A robot's turntable stands on the platform of its scissor lift, which is this piece, ten a year. Measured from its middle in mm, the turntable's drum, 320 across, sits on top with eight M6 threads on a 280 circle, the first at 22.5°, and 6 mm dowels at (0, 140) and (−140, 0); underneath hang two pivot brackets at (±155, −174), each with four M6 on 32 × 26 and a 6 mm dowel, and two size 20 rails, 200 long, at x = ±90 round y = 93, with M5 screws at 60 pitch. It carries 45 kg and a tilting moment of 170 N·m from the stretched arm, and its weight counts, since it rides high.

Drum above, rails and pivots below: both faces need true seats, so I mill the piece from 6061-T6 plate, 380 × 390 × 12 mm.

A 150 mm window under the drum saves 0.57 kg where nothing is fastened. It also makes the weakest section, which keeps 220 mm of width beside the window and two rail screws. The tilting moment and some 40 N·m from the weight give 210 / 5.2 = 40 MPa there, so 12 mm is enough.

The rails lie in seats 1 mm deep. One wall of the first seat sets the line; the second seat leaves 0.3 mm on each side, so that the moving crossbar can line up its rail before it is tightened.

The drum's screws come from below through 6.6 mm holes. Rail and bracket holes are tapped right through. The dowel holes are blind and grip their pins, two facing up for the drum and two facing down for the brackets.

The model, in CadQuery:

```python
"""Upper plate."""

import math
import cadquery as cq

CLEAR_6 = 6.6
TIGHT = 0.02
LOCATOR = 6
LOCATOR_IN = 6
RAIL_WIDTH, RAIL_PITCH = 20, 60  # EGH20CA; it bears 160 N m in yaw, and the outstretched arm asks 63 at most
LIFT_L = 380
LIFT_W = 390
LIFT_T = 12
PIVOT_Y = -174
TONGUE = 14.5
INNER_HALF = 162
FOOT_X = INNER_HALF - TONGUE / 2
UPPER_FEET = [(-FOOT_X, PIVOT_Y), (FOOT_X, PIVOT_Y)]
FOOT_SCREWS = [(x + dx, y + dy) for x, y in UPPER_FEET for dx in (-16, 16) for dy in (-13, 13)]
RAIL_X, RAIL_Y, RAIL_L, RAIL_SEAT = 90, 93, 200, 1  # the rails lie in milled seats
RAIL_PLAY = 0.6  # the first rail is pushed against one wall of its seat; the crossbar lines the second up
RAIL_SCREWS = [(x, RAIL_Y + RAIL_PITCH * (k - 1.5)) for x in (-RAIL_X, RAIL_X) for k in range(4)]
UPPER_WINDOW = 150  # it lightens the upper plate under the drum
DRUM_CIRCLE = 280
DRUM_DOWELS = [(0, DRUM_CIRCLE / 2), (-DRUM_CIRCLE / 2, 0)]


def dowel_hole(spots, d, depth, z, way):
    """A blind reamed hole that grips its dowel, drilled a little deeper."""
    face = cq.Workplane("XY", origin=(0, 0, z))
    reamed = face.pushPoints(spots).circle((d - TIGHT) / 2).extrude(way * depth)
    drilled = face.pushPoints(spots).circle((d - 0.3) / 2).extrude(way * (depth + 1))
    return reamed.union(drilled)


def rail_seat(x):
    y0, y1 = RAIL_Y - RAIL_L / 2 - 8, RAIL_Y + RAIL_L / 2 + 20
    return (
        cq.Workplane("XY", origin=(x, (y0 + y1) / 2, 0))
        .box(RAIL_WIDTH + RAIL_PLAY, y1 - y0, RAIL_SEAT, centered=(True, True, False))
        .edges("|Z")
        .fillet(7)
    )


plate = (
    cq.Workplane("XY")
    .box(LIFT_L, LIFT_W, LIFT_T, centered=(True, True, False))
    .edges("|Z")
    .fillet(3)
    .faces(">Z")
    .workplane(origin=(0, 0, LIFT_T))
    .hole(UPPER_WINDOW)
    .pushPoints(FOOT_SCREWS)
    .hole(6)
    .pushPoints(RAIL_SCREWS)
    .hole(5)
    .polarArray(DRUM_CIRCLE / 2, 22.5, 360, 8)
    .hole(CLEAR_6)
)

plate = plate.cut(dowel_hole(UPPER_FEET, LOCATOR, LOCATOR_IN, 0, 1))
plate = plate.cut(dowel_hole(DRUM_DOWELS, LOCATOR, LOCATOR_IN, LIFT_T, -1))
plate = plate.cut(rail_seat(-RAIL_X - RAIL_PLAY / 2)).cut(rail_seat(RAIL_X))

result = plate
```
